A bearing sits in the underside of a robot's tool plate, and the gripper with its load hangs from it. You design the piece that keeps the bearing in. Hosed down daily, 300 a year.

The bearing's outer ring is 85 mm outside and 80 mm inside. It stands 0.2 mm proud of the plate's underside. The plate has three M4 threads on a 96 mm circle, 7 mm deep, and the screws are M4 × 8.

Just below the bearing a retaining ring turns with the gripper. Its ears reach 38.7 mm from the axis, at the same height as your part.

In the hardest upward jerk the three arms together push with 2.3 kN, and all of it may come down on you. The part flies with the plate, so keep it light.

A flat ring is enough here, because the bearing stands proud: tightening the screws presses the outer ring up against its shoulder, without any machined step.

I cut it by laser from 2.66 mm 304. The bore is 81 mm. That laps the bearing's outer ring by 2 mm, and it clears the turning ears by 40.5 − 38.7 = 1.8 mm. A smaller bore would cover more of the bearing but come closer to them.

The outside is 92 mm, just past the bearing. Only at the screws does it grow, into three lugs 11 mm across, blended in with 11 mm radii. A full ring wide enough for the screws would carry that width all the way round for nothing.

Each screw takes 770 N of the worst load, about 90 MPa in an M4 before any prying. Between the screws the thin ring is still to be load-tested. With 8 mm screws, 5.1 mm of thread is engaged. The edges are tumbled, since hands and cloths pass here.

CAD program (build123d, mm):

```python
"""Plate ring. Clamps the bearing's outer ring up against the plate's shoulder."""

import math
from build123d import *

def sin(angle):
    return math.sin(math.radians(angle))


def cos(angle):
    return math.cos(math.radians(angle))


def turn(point, angle):
    return point[0] * cos(angle) - point[1] * sin(angle), point[0] * sin(angle) + point[1] * cos(angle)


def bolt_circle(diameter, count, start=0):
    return [turn((diameter / 2, 0), start + 360 * i / count) for i in range(count)]


CLEARANCE = {4: 4.5, 5: 5.5, 6: 6.6, 8: 9}
BEARING = (65, 85, 10)
RING_LAP = 2
RING_D = 92
RING_T = 2.66
RING_LUG = 11
RING_SCREW = 4
RING_SCREWS = bolt_circle(96, 3, 90)
PLATE_BORE = BEARING[1] - 2 * RING_LAP

with BuildPart() as part:
    with BuildSketch() as ring:
        Circle(RING_D / 2)
        with Locations(*RING_SCREWS):
            Circle(RING_LUG / 2)
        fillet([v for v in ring.vertices() if min((Vector(v) - Vector(spot)).length for spot in RING_SCREWS) < RING_LUG and Vector(v).length < RING_D / 2 + 0.01], RING_LUG)
        Circle(PLATE_BORE / 2, mode=Mode.SUBTRACT)
    extrude(amount=RING_T)
    with Locations(*RING_SCREWS):
        Hole(CLEARANCE[RING_SCREW] / 2)

result = part.part
```
